Design the pinion that takes a servo motor's torque, 6 N m rated and 18 N m at peak, up to 3,000 rpm and in both directions, to the first gear of a robot's waist. Below the motor's mounting face its shaft is 22 mm in diameter and 55 mm long, with a 6 mm key that ends 20 mm below the face and an M6 thread in its end; the mating wheel has 69 teeth of module 1.5, is 14 mm wide, lies 69 to 83 mm below the same face, and its axis is 72.75 mm away. Motor and pinion are lowered together through a 46.5 mm bore into a greased room, and 400 are needed a year.

The centre distance fixes the teeth: 2 × 72.75 / 1.5 − 69 = 28. Their tips measure 45 mm, which passes the 46.5 mm bore. At 18 N m the tooth force is 18 / 0.021 = 857 N, roughly 120 MPa at the root over 14 mm, so the size is easy. Wear from constant reversing matters more, and I hob the teeth in 42CrMo4 and induction harden them.

The wheel starts 14 mm beyond the shaft's end, so the pinion is a 65 mm sleeve with its teeth overhung. The 22 mm bore stops at a floor, and an M6 screw with a thick washer, sunk in the toothed end, pulls that floor against the shaft. The broached keyway runs right through.

The teeth are 16 mm wide, 1 mm over the wheel on each side. Behind them a 36 mm neck lets the hob run out. The 43 mm hub ends just past the key.

The part in FreeCAD (millimetres):

```python
"""Waist pinion. z = 0 is its toothed end, 84 mm below the motor's mounting face, and +z points to the motor.
WHEEL_Z, PINION_Z and PEDESTAL_Z are heights above the robot's floor, where that face lies at 308."""

import math
import FreeCAD as App
import Part
from FreeCAD import Vector

LEAD_IN = 0.5


def polar(r, angle):
    return Vector(r * math.cos(math.radians(angle)), r * math.sin(math.radians(angle)), 0)


M130_SHAFT, M130_OUT, M130_KEY = 22, 55, 6
MODULE = 1.5
PINION_TEETH = 28
BACKLASH = 0.05
WHEEL_Z = 225
WHEEL_W = 14
PINION_W, PINION_NECK, PINION_HUB, PINION_L = 16, (36, 24), 43, 65  # the hub ends with the motor's key, so a stylus reaches the keyway's flanks
PINION_Z = WHEEL_Z - (PINION_W - WHEEL_W) / 2
PINION_HOLE = 16
PINION_SINK = (23, 11)
PEDESTAL_Z = 262
PEDESTAL_H = 46
PINION_SEAT = PEDESTAL_Z + PEDESTAL_H - M130_OUT - PINION_Z  # an end screw draws this floor of its bore against the motor's shaft


def turned(*points):
    """A half section (radius, z), revolved."""
    corners = [Vector(r, 0, z) for r, z in points]
    section = Part.Face(Part.makePolygon(corners + corners[:1]))
    return section.revolve(Vector(0, 0, 0), Vector(0, 0, 1), 360)


def gear_outline(teeth):
    """Involute teeth of 20 degrees, one of them on +x."""
    pitch_r = MODULE * teeth / 2
    base_r, tip_r, root_r = pitch_r * math.cos(math.radians(20)), pitch_r + MODULE, pitch_r - 1.25 * MODULE

    def roll(r):
        a = math.acos(min(base_r / r, 1))
        return math.tan(a) - a

    def half(r):
        return math.degrees((math.pi * MODULE / 2 - BACKLASH) / (2 * pitch_r) + roll(pitch_r) - roll(r))

    def spline(points):
        curve = Part.BSplineCurve()
        curve.interpolate(points)
        return curve.toShape()

    radii = [root_r + (tip_r - root_r) * k / 5 for k in range(6)]
    edges = []
    for k in range(teeth):
        a, step = 360 * k / teeth, 360 / teeth
        edges.append(spline([polar(r, a - half(r)) for r in radii]))
        edges.append(Part.Arc(*(polar(tip_r, a + s * half(tip_r)) for s in (-1, 0, 1))).toShape())
        edges.append(spline([polar(r, a + half(r)) for r in radii[::-1]]))
        edges.append(Part.Arc(polar(root_r, a + half(root_r)), polar(root_r, a + step / 2), polar(root_r, a + step - half(root_r))).toShape())
    return Part.Face(Part.Wire(edges))


def pinion_hub():
    hub = PINION_HUB / 2
    neck, long = PINION_NECK[0] / 2, PINION_NECK[1]  # the hob runs out here
    return turned((0, PINION_W), (neck, PINION_W), (neck, PINION_W + long), (hub, PINION_W + long),
                  (hub, PINION_L - 1), (hub - 1, PINION_L), (0, PINION_L))


def pinion_bore():
    bore = M130_SHAFT / 2
    hole, sink, deep = PINION_HOLE / 2, PINION_SINK[0] / 2, PINION_SINK[1]
    return turned((0, 0), (sink, 0), (sink, deep), (hole, deep), (hole, PINION_SEAT), (bore, PINION_SEAT),
                  (bore, PINION_L - LEAD_IN), (bore + LEAD_IN, PINION_L), (0, PINION_L))


def keyway(low, high):
    """The hub's way for a motor's key (DIN 6885), on +x, to be cut away."""
    return Part.makeBox(M130_SHAFT / 2 + M130_KEY / 2 - 0.2, M130_KEY, high - low, Vector(0, -M130_KEY / 2, low))


pinion = gear_outline(PINION_TEETH).extrude(Vector(0, 0, PINION_W))
pinion = pinion.fuse(pinion_hub())
pinion = pinion.cut(pinion_bore())
pinion = pinion.cut(keyway(0, PINION_L))

result = pinion
Part.show(result)
```
